Where each 7 mm steel hoisting rope enters the top of a climbing work platform, it must be led through a 3 mm steel bar without rubbing on it. The bar has a 22.5 mm hole on the rope's line, a standard M22 x 1.5 ring nut, 6 mm thick, is at hand beneath it, and a switch lever sits 57 mm above. The rope carries up to 3.2 kN, can lean about 3 degrees when the platform swings, and runs through for up to 50 m each way in rain and grit; 20 guides are needed a year.

Something has to wear here, and it should be the guide, not the rope that holds the crew. I turn it from cast nylon, which needs no grease and does not rust.

The bore is 10 mm, 3 more than the rope, and opens to 18 mm at the top. At 3 degrees the side force is 3,200 x sin 3 = 170 N. A plain slope, 6 mm deep, would stand 34 degrees off the rope's line: a rope that leans 3 degrees would never lie on it, but turn on the sharp corner where the slope meets the bore, and all 170 N would press there. So the mouth has only a short slope at its rim, and from there a curve of 60 mm radius runs smoothly into the bore, which it meets 21.6 mm below the top. The rope then bears on 60 x 0.052 = 3.1 mm of the curve, at 170 / (3.1 x 7) = about 8 MPa, against some 50 MPa at which damp cast nylon yields.

A 40 mm flange rests on the bar. The M22 x 1.5 shank below it reaches 14 mm down, past the bar and the whole nut, so a worn guide can be changed by undoing one nut, once the rope is drawn out. The guide rises only 10 mm, well under the switch.

The part in CadQuery (millimetres):

```python
"""Rope guide."""

import cadquery as cq

# Half the section of a round piece, as (r, z).
# A leaning rope lies on the long curve between mouth and bore.
profile = (
    cq.Sketch()
    .polygon(
        [
            (5, -14),
            (10, -14),
            (11, -13),
            (11, 0),
            (20, 0),
            (20, 8),
            (18, 10),
            (9, 10),
            (5, -1),
            (5, -14),
        ]
    )
    .vertices(cq.selectors.NearestToPointSelector((5, -1, 0)))
    .fillet(60)
    .reset()
)

result = (
    cq.Workplane("XZ")
    .placeSketch(profile)
    .revolve(360, (0, 0, 0), (0, 1, 0))
)
```
